Design the tray of a sealed 48 V power module, 50,000 a year. Datum: mounting plane, below the middle of the case; x towards the supply end; mm.

- Host: M5 screws at (-39.5,-86.5), (-15.5,82.5), (205,0.5), (111,-66.5). Cables cross the third, 12 above the plane.
- Lid: 202 × 161, underside at z 33, ten M4 screws, 1.6 sealing cord.
- Board: x ±88.5, y −68 to 73, underside z 10.4. M3 screws at (-83,44.8), (-83,-18.2), (-83,-62), (-22.5,-33.5), (-22.5,24.5), (47.5,44), (60.5,-33), (16,-64), (83,-62), (83,8), (83,68).
- Heat: 32 W through a 40 × 114 pad at (-22.5,-4.5), 1.5 thick when pressed. Air passes at 2 m/s.
- Card socket: 46 × 7 at (50,-56), bottom z 3; the card enters from below, and the host's gasket seals round the opening.
- Terminal spigots: outputs 21.6 × 4.6 at x −101.8, y 60.5, 29, −2.5, −34, z 14; input 37.6 × 6.4 at x 101.8, y 38.5, z 10. M3 screws press their sponge seals: at z 21.3, 6 either side of each output's middle, and at z 18.5, 25.2 either side of the input's.
- Vent: self-adhesive membrane, 10 across, IP67, on the floor inside at (-55,-58).
- IP65.

One piece has to seal, cool and reach a screw about 100 mm outside the case, so I die-cast it in A380. Two slides form the terminal windows and the blind holes beside them.

The walls are 4 mm at the rim, which holds a groove 2 mm wide and 1.2 mm deep. The groove passes inboard of the ten lid screws, so their holes can't leak into the case. The rim is skimmed and the M4 holes tapped 8.5 mm deep; below them the bosses are cored out from underneath.

The floor is 2.5 mm thick and stands 3.5 mm above the plane, which leaves room for twelve fins. A pedestal rises to z 8.9 under the heat pad. It is cored from below to a 2.5 mm skin, to avoid a thick lump.

The arm to the far screw is 7.5 mm high, under the cables, and dished to a 3 mm web between 2.5 mm rims. A funnel 47 × 8.6 mm leads the card in. Flats at x ±101.8 take the sponge seals.

The model, in CadQuery:

```python
"""Housing."""

import cadquery as cq
from math import radians, tan

LENGTH, WIDTH, HEIGHT, CORNER = 202, 161, 36, 5
LID_T, DRAFT = 3, 1
WALL, CORE_DRAFT = 4, 1.8
RIM = HEIGHT - LID_T
UNDER, FLOOR = 3.5, 6  # the two faces of the floor
SCREW_X, SCREW_Y, MID_XS = LENGTH / 2 - CORNER, WIDTH / 2 - CORNER, (-37, 44)
BUMPS, BUMP_R = [(99.5, 0), *[(x, WIDTH / 2) for x in MID_XS[::-1]]], 5.5
LID_SCREWS = [(-SCREW_X, SCREW_Y), (-SCREW_X, 10), *[(x, -SCREW_Y) for x in (-SCREW_X, *MID_XS, SCREW_X)], BUMPS[0], (SCREW_X, SCREW_Y), *BUMPS[1:]]
NOTCH, NOTCH_R = (-15.5, 82.5), 7
TAP_D, TAP_PITCH, TAP_DEPTH, DRILL_DEPTH, BOSS_CORE = 4, 0.7, 8.5, 11, 19.5
CORE_SHIFTS = {0: 1, 1: 3.2}  # the cores of two bosses stand aside from the windows
GROOVE_W = 2
GROOVE_DEPTH = 1.2
GROOVE_BOSS_R = 4
EAR, EAR_W, MOUNT_HOLE = (-39.5, -86.5), 12.5, 6  # M5 mounting holes on the host maker's own pattern; their play lets the link card place the module
ARM = [(88, -29), (209.5, -10.5), (209.5, 3.5), (88, 6)]
ARM_TIP, ARM_TIP_R, ARM_TOP, ARM_RIM, ARM_DISH = (205, 0.5), 5.5, 7.5, 2.5, 4.5
EJECTOR_PAD, DIMPLE = (162, -6.5), (205, -7)
LUG, LUG_TOP, LUG_RIM, LUG_DISH = [(98, -77), (122.5, -77), (119, -57), (98, -57)], 8.5, 3.5, 2.5
LUG_HOLE, NOTCH_FOOT_R = (111, -66.5), 10
FIN_PITCH, FIN_L, FIN_T = 10, 170, 2.2
FIN_YS = [k * FIN_PITCH - 44 for k in range(12)]
PAD_X, PAD_TOP = LENGTH / 2 + 0.8, 31  # the flats that the terminals seal on
VENT = (-55, -58)
VENT_HOLE = 3
BOARD_T = 1.6
BOARD_TOP = 12
BOARD_Z = BOARD_TOP - BOARD_T
COOLER = (-22.5, -4.5)
COOLER_SIZE = (40, 114)
COOLER_GAP = 1.5
COOLER_TOP = BOARD_Z - COOLER_GAP
COOLER_SCREWS, EARTH_SCREW = [(COOLER[0], COOLER[1] + dy) for dy in (-29, 29)], (47.5, 44)
BOARD_SCREWS = [(-83, 44.8), (-83, -18.2), (-83, -62), *COOLER_SCREWS, EARTH_SCREW, (60.5, -33), (16, -64), (83, -62), (83, 8), (83, 68)]
BOARD_BOSS_D = 7
NUT_H = 1
SOCKET = (50, -56)
SOCKET_SIZE = (46, 7, 7.4)
THROAT, FUNNEL = (43, 4.6), 2
FOAM_FITTED = 1.35
OUT_PITCH, OUT_POLE = 31.5, 6
OUT_YS = [60.5 - k * OUT_PITCH for k in range(4)]
OUT_MID = sum(OUT_YS) / 4
PLASTIC = 2
COVER = dict(width=29, height=31, z=16, above=4, below=1.5)
OUT_ROW = 3 * OUT_PITCH + COVER["width"]
BACK = FOAM_FITTED + PLASTIC
OUT_BAR_T = 2
OUT_BAR_Z = BOARD_TOP + NUT_H
OUT_SPIGOT, OUT_SPIGOT_Z, SPIGOT_L = (21.6, 4.6), OUT_BAR_Z + OUT_BAR_T / 2, 12
OUT_WALL_Z = 21.3
WALL_SCREW_L = 10
WALL_RIB = (7.5, 10.5)
WALL_RIB_TOP = 25.5
IN_Y = 38.5
COLLAR = dict(width=59.6, height=32.2, z=18.6, above=4, below=8)
BUS_T = 4
IN_BAR_Z = BOARD_TOP - BUS_T
IN_SPIGOT = (37.6, 6.4)
IN_SPIGOT_Z = IN_BAR_Z + BUS_T / 2
IN_WALL_Y = 25.2
IN_WALL_Z = 18.5
IN_PAD_Z = 2.4
WALL_SCREWS = {-1: [(y + pole, OUT_WALL_Z) for y in OUT_YS for pole in (OUT_POLE, -OUT_POLE)], 1: [(IN_Y - IN_WALL_Y, IN_WALL_Z), (IN_Y + IN_WALL_Y, IN_WALL_Z)]}  # y and z, at each end


def rounded(width, height, radius):
    """A rectangle with rounded corners."""
    return cq.Sketch().rect(width, height).vertices().fillet(radius).reset()


def grown(sketch, amount):
    """The sketch with its outline moved out by amount."""
    return cq.Sketch().face(sketch.reset().wires().val().offset2D(amount)[0])


def cones(places, low_r, high_r, height):
    """Upright cones that stand on the given places."""
    return cq.Compound.makeCompound([cq.Solid.makeCone(low_r, high_r, height, cq.Vector(*place)) for place in places])


def on_sides(v, inset):
    """Whether a corner lies on the case's straight sides, moved in by inset."""
    return min(abs(abs(v.X) + inset - LENGTH / 2), abs(abs(v.Y) + inset - WIDTH / 2)) < 0.01


def case_outline():
    return (
        rounded(LENGTH, WIDTH, CORNER)
        .push(BUMPS)
        .circle(BUMP_R)
        .push([NOTCH])
        .circle(NOTCH_R, mode="s")
        .reset()
        .clean()
        .vertices()
        .filter(lambda v: on_sides(v, 0) and (abs(v.X) < SCREW_X - 1 or abs(v.Y) < SCREW_Y - 1))
        .fillet(3)
    )


def gasket_area(grow):
    """The area within the gasket's middle line, which passes inboard of every lid screw"""
    area = (
        rounded(LENGTH - WALL, WIDTH - WALL, CORNER - WALL / 2)
        .push(LID_SCREWS)
        .circle(GROOVE_BOSS_R, mode="s")
        .push([NOTCH])
        .circle(NOTCH_R + WALL / 2, mode="s")
        .reset()
        .clean()
        .vertices()
        .filter(lambda v: on_sides(v, WALL / 2))
        .fillet(4)
    )
    return grown(area, grow)


def housing_room(stock):
    """The hollow of the tray, round its cooling pedestal, socket collar, board bosses and the ribs for the wall screws"""
    floor = cq.Workplane(origin=(0, 0, FLOOR))
    pedestal = floor.moveTo(*COOLER).placeSketch(rounded(COOLER_SIZE[0] + 1, COOLER_SIZE[1] + 1, 3)).extrude(COOLER_TOP - FLOOR, taper=6)
    collar = floor.moveTo(*SOCKET).placeSketch(rounded(SOCKET_SIZE[0] + 8, SOCKET_SIZE[1] + 8, 4)).extrude(BOARD_Z - FOAM_FITTED - FLOOR, taper=6)
    bosses = floor.pushPoints(BOARD_SCREWS).circle(BOARD_BOSS_D / 2 + 0.3).extrude(BOARD_Z - FLOOR, taper=5)
    ribs = (
        floor.pushPoints([(side * PAD_X, y) for side, places in WALL_SCREWS.items() for y, _ in places])
        .slot2D(2 * WALL_RIB[1], WALL_RIB[0])
        .extrude(WALL_RIB_TOP - FLOOR, taper=CORE_DRAFT)
    )
    return (
        cq.Workplane(origin=(0, 0, RIM + stock))
        .placeSketch(gasket_area(stock * tan(radians(CORE_DRAFT)) - WALL / 2))
        .extrude(FLOOR - RIM - stock, taper=CORE_DRAFT)
        .cut(pedestal)
        .cut(collar)
        .cut(bosses)
        .edges("<Z")
        .fillet(1)
        .cut(ribs)
    )


def wall_cores(side):
    """Windows for the spigots, and blind holes in which the wall screws roll their threads, in the output (-1) or input (1) end"""
    ys, (width, height), z, depth = {-1: (OUT_YS, OUT_SPIGOT, OUT_SPIGOT_Z, SPIGOT_L + 0.5), 1: ([IN_Y], IN_SPIGOT, IN_SPIGOT_Z, 7.5)}[side]
    wall = cq.Workplane("YZ", origin=(side * PAD_X, 0, 0))
    windows = wall.pushPoints([(y, z) for y in ys]).placeSketch(rounded(width + 1.5, height + 1.5, 1.5)).extrude(-side * depth, taper=2.5)
    holes = wall.pushPoints(WALL_SCREWS[side]).circle(1.46).extrude(-side * (WALL_SCREW_L - BACK + 0.7), taper=1.7)
    return windows.union(holes)


def socket_pocket():
    """It places the card socket, and with it the board"""
    return (
        cq.Workplane(origin=(*SOCKET, BOARD_Z - SOCKET_SIZE[2] - 0.1))
        .placeSketch(rounded(SOCKET_SIZE[0] + 0.2, SOCKET_SIZE[1] + 0.2, 1))
        .extrude(SOCKET_SIZE[2], taper=-3)
    )


def dish(corners, top, rim, depth):
    """The hollow of the arm or the corner lug, which leaves raised rims."""
    end = ARM_TIP[0] - ARM_TIP_R
    outline = (
        cq.Sketch()
        .face(cq.Wire.makePolygon([cq.Vector(*p) for p in corners], close=True).offset2D(-rim, "intersection")[0])
        .push([((PAD_X + end) / 2, 0)])
        .rect(end - PAD_X, WIDTH, mode="i")
        .push([BUMPS[0]])
        .circle(BUMP_R + 2, mode="s")
        .reset()
        .clean()
        .vertices()
        .fillet(1.5)
    )
    return cq.Workplane(origin=(0, 0, top)).placeSketch(outline).extrude(-depth, taper=6).edges("<Z").fillet(0.8)


def make_casting(stock=0):
    """The housing before its holes are tapped, with stock on the rim."""
    parting = cq.Workplane(origin=(0, 0, UNDER))
    casting = parting.placeSketch(grown(case_outline(), (RIM - UNDER) * tan(radians(DRAFT)))).extrude(RIM + stock - UNDER, taper=DRAFT)

    lug = cq.Sketch().polygon([*LUG, LUG[0]]).vertices().filter(lambda v: v.X > PAD_X).fillet(3.5)
    casting = casting.union(parting.placeSketch(lug).extrude(LUG_TOP - UNDER, taper=3))

    arm = (  # low enough for the input cables to pass over its screw
        cq.Sketch()
        .polygon([*ARM, ARM[0]])
        .vertices()
        .fillet(3.5)
        .push([ARM_TIP])
        .circle(ARM_TIP_R)
        .reset()
        .clean()
        .vertices()
        .filter(lambda v: abs((v.Center() - cq.Vector(*ARM_TIP)).Length - ARM_TIP_R) < 0.01 and abs(v.Y - ARM_TIP[1]) > 0.01)
        .fillet(2)
    )
    casting = casting.union(parting.placeSketch(arm).extrude(ARM_TOP - UNDER, taper=3))
    casting = casting.union(parting.placeSketch(arm).extrude(-UNDER, taper=3))

    for corners, top, rim, depth in (ARM, ARM_TOP, ARM_RIM, ARM_DISH), (LUG, LUG_TOP, LUG_RIM, LUG_DISH):
        brim = cq.selectors.BoxSelector((PAD_X + 5, -WIDTH, top - 0.01), (ARM_TIP[0] + 9, WIDTH, top + 0.01))
        casting = casting.edges(brim).fillet(0.8).cut(dish(corners, top, rim, depth))
    casting = casting.union(cones([(*EJECTOR_PAD, ARM_TOP - ARM_DISH)], 3.2, 3, 0.4))
    casting = casting.cut(cones([(*DIMPLE, ARM_TOP - 1.5)], 1.3, 1.8, 1.5))

    # flat over the ear
    casting = casting.union(parting.moveTo(EAR[0], -WIDTH / 2).rect(27, 1.3).extrude(8, taper=DRAFT))
    # sealing flats
    casting = casting.union(cq.Workplane(origin=(1 - PAD_X, OUT_MID, UNDER)).box(2, OUT_ROW, PAD_TOP - UNDER, centered=(True, True, False)))
    casting = casting.union(cq.Workplane(origin=(PAD_X - 2, IN_Y, IN_PAD_Z)).box(4, COLLAR["width"], PAD_TOP - IN_PAD_Z, centered=(True, True, False)))

    feet = (  # ear and feet
        parting.moveTo(EAR[0], EAR[1] + 4)
        .slot2D(8 + EAR_W, EAR_W, 90)
        .moveTo(LUG_HOLE[0] - 4, LUG_HOLE[1])  # under the lug
        .slot2D(8 + EAR_W, EAR_W)
        .moveTo(NOTCH[0], NOTCH[1] - 3.5)  # the screw in the notch holds the far side down
        .circle(NOTCH_FOOT_R)
        .pushPoints([(-SCREW_X, -SCREW_Y), (-SCREW_X, SCREW_Y)])
        .circle(CORNER + 0.3)
        .extrude(-UNDER, taper=3)
    )
    casting = casting.union(feet)
    # collar for the host's gasket
    casting = casting.union(parting.moveTo(*SOCKET).placeSketch(rounded(SOCKET_SIZE[0] + 8, SOCKET_SIZE[1] + 8, 4)).extrude(-UNDER, taper=3))

    # cooling fins
    casting = casting.union(parting.pushPoints([(0, y) for y in FIN_YS]).slot2D(FIN_L, FIN_T).extrude(-UNDER, taper=3))
    fin_roots = cq.selectors.BoxSelector((-FIN_L / 2, FIN_YS[0] - FIN_T, UNDER - 0.01), (FIN_L / 2, FIN_YS[-1] + FIN_T, UNDER + 0.01))
    casting = casting.edges(fin_roots).fillet(0.6)

    pedestal_cores = (  # the pedestal is cored out between them
        cq.Workplane(origin=(0, 0, UNDER - 1))
        .pushPoints([(COOLER[0] + side * (COOLER_SIZE[0] / 4 + 1), y - FIN_PITCH / 2) for y in FIN_YS[:-2] for side in (-1, 1)])
        .placeSketch(rounded(COOLER_SIZE[0] / 2 - 6, FIN_PITCH - FIN_T - 0.2, 2))
        .extrude(COOLER_TOP - 1.5 - UNDER, taper=10)
        .faces(">Z")
        .edges()
        .fillet(0.8)
    )
    casting = casting.cut(pedestal_cores).cut(housing_room(stock))

    for k, (x, y) in enumerate(LID_SCREWS):  # the lid's bosses are cored out from below
        radius = 2.6 if k in CORE_SHIFTS else 3.4
        casting = casting.cut(cones([(x, y + CORE_SHIFTS.get(k, 0), 0)], radius, radius - 0.8, BOSS_CORE))
    # the board screws roll their own threads
    casting = casting.cut(cones([(x, y, BOARD_Z - 5.2) for x, y in BOARD_SCREWS], 1.25, 1.42, 5.2))

    # gasket groove
    groove_floor = cq.Workplane(origin=(0, 0, RIM - GROOVE_DEPTH))
    island = groove_floor.placeSketch(gasket_area(-GROOVE_W / 2)).extrude(GROOVE_DEPTH + stock, taper=5)
    groove = groove_floor.placeSketch(gasket_area(GROOVE_W / 2)).extrude(GROOVE_DEPTH + stock, taper=-5).cut(island)
    casting = casting.cut(groove).cut(socket_pocket())

    for grow, height, taper in (FUNNEL, FUNNEL, 45), (0.1, UNDER, 3):  # a funnel leads the link card to its socket
        throat = rounded(THROAT[0] + 2 * grow, THROAT[1] + 2 * grow, 1 + grow)
        casting = casting.cut(cq.Workplane(origin=(*SOCKET, 0)).placeSketch(throat).extrude(height, taper=taper))

    casting = casting.cut(cones([(*ARM_TIP, UNDER), (*LUG_HOLE, UNDER)], MOUNT_HOLE / 2, MOUNT_HOLE / 2 + 0.2, ARM_TOP - UNDER))
    casting = casting.cut(cones([(*place, 0) for place in (EAR, NOTCH, ARM_TIP, LUG_HOLE)], MOUNT_HOLE / 2 + 0.3, MOUNT_HOLE / 2, UNDER))
    # breathing hole
    casting = casting.cut(cones([(*VENT, UNDER)], VENT_HOLE / 2, VENT_HOLE / 2 + 0.2, FLOOR - UNDER))
    return casting.cut(wall_cores(-1)).cut(wall_cores(1))


core = (TAP_D - TAP_PITCH) / 2
housing = (
    make_casting()
    .copyWorkplane(cq.Workplane(origin=(0, 0, RIM)))
    .pushPoints(LID_SCREWS)
    .cboreHole(2 * core, TAP_D, TAP_DEPTH, DRILL_DEPTH)
    .cut(cones([(x, y, RIM - DRILL_DEPTH - 0.6 * core) for x, y in LID_SCREWS], 0, core, 0.6 * core))  # the drill's point
)

result = housing
```
